Each headlamp of an outdoor robot needs a housing under the head; that makes four a year. Datum: the lamp's axis, in the plane of the housing's front face. The lamp has a rim 104 mm across and 3 mm thick, which gets warm, and a 94 mm body that reaches 45 mm back. A hood 128 mm across presses on the rim from the front. The head's flat plate lies 97 mm above the axis, and the lamp's lead goes up through it 42 mm behind the front. The head turns about a vertical axis 186 mm inboard and 210 mm behind the datum. Below, a fixed shell comes up to 63 mm under the lamp's axis at 188 mm from that turning axis, and to 102 mm under it at 280 mm. The head also nods, but the controller keeps it level or looking up while it is turned over the shell. Keep 25 mm between, for fingers.

The tightest spot is at the rear, where the pod swings over the shell's crest. So the round belly, 136 mm across, isn't level: it rises 19 mm over the pod's 84 mm length and keeps more than 25 mm of air. A slanted, hollow shape like this suits sintered PA12, which needs no mould for four pieces.

The front wall is 14 mm thick. It holds a 108 mm seat, 4.6 mm deep, round a 96 mm opening. That leaves 2 mm round the lamp's rim for a silicone collar, so the warm rim doesn't touch the nylon. A 2 mm gasket and the 3 mm rim make 5 mm, so the hood squeezes the gasket by a fifth.

The roof is 14 mm thick along its sides, for four tapping screws from the plate; between them it is open for the lead. The other walls are 3 mm.

The model, in build123d:

```python
"""Eye pod. Origin on the lamp's axis in the front face; z forward, y up."""

import math
from collections import namedtuple
from build123d import *

EYE_Z = 1106
POD_D = 136
POD_L = 84
POD_RISE = (5, 24)
LAMP_D = 104
HOOD_PCD = 116
LAMP_SEAT, LAMP_COLLAR = 4.6, 2  # the seat squeezes the gasket by a fifth; a silicone collar centres the lamp's warm rim in it
TILT_Z = 1125
Unit = namedtuple("Unit", "name flange t d l output bore flange_bolts drum_bolts ratio rated peak grams")
UNIT_17 = Unit("Reducer 17", 79, 8, 63, 37, 48, 10, (71, 4, 6), (27, 5, 6), 120, 31, 70, 470)
Knuckle = namedtuple("Knuckle", "name unit r foot floor gap thread")
SMALL_KNUCKLE = Knuckle("Small knuckle", UNIT_17, 36, 78, 12, 16, 4)
HEAD_PLATE_Z = TILT_Z + SMALL_KNUCKLE.foot
DOWN = (Align.CENTER, Align.CENTER, Align.MAX)


def frame(origin=(0, 0, 0), z=(0, 0, 1), y=(0, 1, 0)):
    return Plane(origin, Vector(y).cross(Vector(z)), z).location


def grid(w, l, x=0, y=0):
    return [(x + i * w / 2, y + k * l / 2) for i in ((-1, 1) if w else (0,)) for k in ((-1, 1) if l else (0,))]


def ring(pcd, count, turn=0):
    """A bolt circle that is symmetric about both axes."""
    angles = [math.radians(360 * k / count + 45 * (count == 4) + turn) for k in range(count)]
    return [(pcd / 2 * math.cos(a), pcd / 2 * math.sin(a)) for a in angles]


def on(face, points=((0, 0),)):
    """Places on a face, which is a height or a location whose z points out of the work."""
    face = face if isinstance(face, Location) else Pos(0, 0, face)
    return [face * Pos(*p) for p in points]


def drill(places, d, depth):
    with Locations(*places):
        Cylinder(d / 2, depth, align=DOWN, mode=Mode.SUBTRACT)


def block(x0, x1, y0, y1, z0, z1, mode=Mode.ADD):
    with Locations(((x0 + x1) / 2, (y0 + y1) / 2, (z0 + z1) / 2)):
        Box(abs(x1 - x0), abs(y1 - y0), abs(z1 - z0), mode=mode)


def rod(d, z0, z1, at=(0, 0), mode=Mode.ADD):
    with Locations((*at, (z0 + z1) / 2)):
        Cylinder(d / 2, abs(z1 - z0), mode=mode)


def outline(points, radius=0, hollow=0):
    """A polygon with round corners; the hollow ones may have a radius of their own, for the cutter."""
    face = Face(Wire.make_polygon([(*p, 0) for p in points]))
    sense = math.copysign(1, face.normal_at().Z)
    face = face if sense > 0 else -face
    turn = lambda a, b, c: sense * ((b[0] - a[0]) * (c[1] - b[1]) - (b[1] - a[1]) * (c[0] - b[0]))
    inward = [b for a, b, c in zip(points[-1:] + points, points, points[1:] + points[:1]) if hollow and turn(a, b, c) < 0]
    for r, corners in ((hollow, inward), (radius, [p for p in points if p not in inward])):
        if r and corners:
            face = face.fillet_2d(r, [v for v in face.vertices() if any(math.dist((v.X, v.Y), p) < 0.001 for p in corners)])
    return face


def round_ended(r, corners, radius):
    """A half circle about the origin, carried on to the corners, which are listed from +x round to -x."""
    with BuildSketch() as sketch:
        add(outline([(r, -r - 1), *corners, (-r, -r - 1)], radius))
        with Locations((0, -r)):
            Rectangle(3 * r, 2 * r, mode=Mode.SUBTRACT)
        Circle(r)
    return sketch.sketch


def eye_screws():
    return grid(POD_D - 26, POD_L - 40, 0, POD_L / 2)


top, r, (front, rear) = HEAD_PLATE_Z - EYE_Z, POD_D / 2, POD_RISE
slant = Vector(0, rear - front, -POD_L) / POD_L

def barrel(wall, z0, z1, roof):
    with BuildPart() as body:
        plan = Pos(Vector(0, front) - slant * z0) * round_ended(r - wall, [(r - wall, 2 * r), (wall - r, 2 * r)], 2)
        extrude(plan, amount=(z0 - z1) * slant.length, dir=slant)
        block(-POD_D, POD_D, roof, 3 * r, 1, -POD_L - 1, Mode.SUBTRACT)
    return body.part

with BuildPart() as pod:
    add(barrel(0, 0, -POD_L, top))
    add(barrel(3, -14, 3 - POD_L, top - 14), mode=Mode.SUBTRACT)
    rod(LAMP_D - 8, -15, 0, mode=Mode.SUBTRACT)
    rod(LAMP_D + 2 * LAMP_COLLAR, -LAMP_SEAT, 0, mode=Mode.SUBTRACT)
    block(-42, 42, rear, top + 1, 3 - POD_L, -14, Mode.SUBTRACT)
    drill(on(frame((0, top, 0), (0, 1, 0), (0, 0, -1)), eye_screws()), 3.2, 16)
    drill(on(0, ring(HOOD_PCD, 4)), 2.3, 16)

result = pod.part
```
